Each of the two jaws in a sprung phone clamp needs a soft face against the phone's edge. The flat seat for it is 19 mm wide and 12.8 long, and ends at a lip that stands 1.75 mm above the seat; the lip must still reach at least 0.9 mm over the phone's front. The springs press with 8.5 N on a phone 65 mm wide and with 20 N on one of 95 mm. When a 300 g phone is held upright, nothing but friction at the two jaws carries its weight. It must not scratch the phone, and sees fingers, dust and room temperatures. With two in each product, 200,000 a year are wanted.

The lip leaves 1.75 − 0.9 = 0.85 mm for the pad, so I take sheet of 0.8. At the weakest grip the phone needs a friction coefficient of 2.9/(2 × 8.5) = 0.17. Bare plastic on a glossy phone comes close to that limit; rubber is well above it and does not scratch.

EPDM stands up to sweat and ageing indoors. A flat piece of self-adhesive sheet can be die-cut, which suits a part with no third dimension to shape.

It measures 17 by 12.4 mm. That leaves 1 mm at each side, away from the jaw's edges, where fingers would start to peel it, and 0.2 at each end, so it goes in without riding up on the lip. The corners have a radius of 1.5 mm, because sharp ones lift first.

The part in CadQuery (millimetres):

```python
"""Jaw pad."""

import cadquery as cq

JAW_PAD_W, JAW_PAD_L, JAW_PAD_T = 17, 12.4, 0.8

result = (
    cq.Workplane("XY")
    .rect(JAW_PAD_W, JAW_PAD_L)
    .extrude(JAW_PAD_T)
    .edges("|Z")
    .fillet(1.5)
)
```
